- Winds two flat cables, each 8 × 1.6 mm, as a robot's wrist swings ±125° at up to 430°/s, and leads them into the wrist.
- Datum: the floor of the wrist's bearing seat, on the swing axis; heights outward, in mm.
- Seat: 42 across, its floor open to a diameter of 39. The bearing leaves the lowest 2.5 free. Two notches in the floor, 4 wide and 4 deep, lie opposite each other at radius 18.9 and must turn the spindle.
- From the bearing outward the spindle passes a fixed sleeve with a bore of 24.
- The cables are wound in a fixed cassette between heights 31 and 40.5. Its lid ends at 42 and has a hole of 24. With the wrist straight the cables come in at the top and make 2.5 turns, clockwise seen from outside; the notches then lie fore and aft. The cassette has room for 2 to 3 turns.
- Where they wind and unwind, they must not bend tighter than radius 12.
- A rubber bush, 19.5 across and 12 long, grips them inside the spindle.
- 400 a year, indoors, up to 45 °C.

A thin tube with a flange, dogs and a side window would take several set-ups to machine. Printed in PA12 powder it comes out in one piece with no tool, and nylon slides quietly if it touches the sleeve.

The tube is 23 mm outside, 0.5 mm clear of the sleeve all round. A cable wound on it has its middle at 12.3 mm, just inside the bending limit. The bore of 19 mm leaves a 2 mm wall and squeezes the rubber bush by 0.5 mm.

A flange of 41.5 × 2 mm lies trapped under the bearing, so no screw is needed. Two round dogs, 3.5 mm across and 3.5 mm long, drop into the wrist's notches.

The tube ends 42 mm above the seat's floor, level with the cassette's lid; with the dogs the spindle is 45.5 mm long. A window 10 mm wide is open at that end and 11 mm deep. It spans the whole winding room, so the cables slip in sideways. With the wrist straight it faces down, turned 33° back toward the arm, just past the end of the 2.5 turns. The two equal dogs also fit half a turn round, which would leave 2 or 3 turns and no room for the full swing, so check that the window faces down before the bearing goes in and traps the flange.

The cables turn into the tube over one of the window's side edges, and a sharp edge would wear their jackets. Both sides are therefore rounded by 0.8 mm, inside and out; where the rounds run out, the edges left are blunter than 165°. That spares the jackets but misses the bending limit: into the window the cables turn far tighter than 12 mm, which they may do only where they stand still. So once they lie in the window, fill it round them with elastic sealant, flush with the tube. Their bend begins outside the tube, where the filling doesn't reach, so stick their last 5 mm before the window to the tube and to each other with the same sealant. Let it all set before they are wound. Where they begin to move, they then lie at 12.3 mm or more. The window's foot stays square: from there to the bush the cables turn with the spindle, and nothing rubs.

The model, in build123d:

```python
"""Cassette spindle. Its flange lies behind the wrist's bearing, and two dogs turn it with the wrist."""

import math
from build123d import *

NOTCH_W = 4
WRIST_BEARING = (30, 42, 7)
FORK_Y = 60
SPIRAL_TURNS = 2.5
CASSETTE_H = 9.5
CASSETTE_WALL = 1.5
SPINDLE, SPINDLE_FLANGE, SPINDLE_WINDOW, SPINDLE_DOG, PRINT_PLAY = (23, 19), 2, (10, 33), (18.9, 4), 0.5  # outside and bore; its window's width and lag; its dogs' distance from the axis and the depth of their notches
WINDOW_EDGE = 0.8  # rounds the window's sides, inside and out, where the cables turn in
WRIST_BOSS_Y = (-40, 33)
DOWN = (Align.CENTER, Align.CENTER, Align.MAX)


def rounded(points):
    """A face within corners (x, y) or (x, y, radius)."""
    ends = []
    for before, here, after in zip(points[-1:] + points[:-1], points, points[1:] + points[:1]):
        p = Vector(*here[:2])
        if len(here) < 3:
            ends.append((p, None, p))
            continue
        a, b = (Vector(*before[:2]) - p).normalized(), (Vector(*after[:2]) - p).normalized()
        half = math.radians(a.get_angle(b)) / 2
        leg = here[2] / math.tan(half)
        ends.append((p + a * leg, p + (a + b).normalized() * (here[2] / math.sin(half) - here[2]), p + b * leg))
    edges = []
    for (start, middle, end), (following, _, _) in zip(ends, ends[1:] + ends[:1]):
        edges += [Edge.make_three_point_arc(start, middle, end)] if middle is not None else []
        edges += [Edge.make_line(end, following)] if (following - end).length > 1e-6 else []
    face = Face(Wire(edges))
    return face if face.normal_at().Z > 0 else -face


CASSETTE_TOP = -FORK_Y - 2 * CASSETTE_WALL - CASSETTE_H
SPINDLE_SEAT = WRIST_BOSS_Y[0] + WRIST_BEARING[2] + PRINT_PLAY + SPINDLE_FLANGE
SPIRAL_END = 90 - 360 * SPIRAL_TURNS  # it comes in at the top

(d, bore), length, rim = SPINDLE, SPINDLE_SEAT - CASSETTE_TOP, (WRIST_BEARING[1] - PRINT_PLAY) / 2
foot = length - CASSETTE_H - CASSETTE_WALL  # of the window
with BuildPart() as spindle:
    revolve(Plane.XZ * rounded([(bore / 2, 0, 1.5), (rim, 0), (rim, SPINDLE_FLANGE), (d / 2, SPINDLE_FLANGE), (d / 2, length, 0.5), (bore / 2, length)]), Axis.Z)
    with PolarLocations(SPINDLE_DOG[0], 2):
        Cylinder((NOTCH_W - PRINT_PLAY) / 2, SPINDLE_DOG[1] - PRINT_PLAY, align=DOWN)
    half = SPINDLE_WINDOW[0] / 2
    side = [(6.6, half + 1.6), (8.2, half, WINDOW_EDGE), (10.1, half, WINDOW_EDGE), (8, half + 4.5), (d, half + 4.5)]  # from the bore outward; it crosses bore and skin at some 11 degrees, never on a tangent
    window = rounded(side + [(x, -y, *r) for x, y, *r in side[::-1]])
    extrude(Pos(0, 0, foot) * Rot(0, 0, SPIRAL_END - SPINDLE_WINDOW[1]) * window, length, dir=(0, 0, 1), mode=Mode.SUBTRACT)

result = spindle.part
```
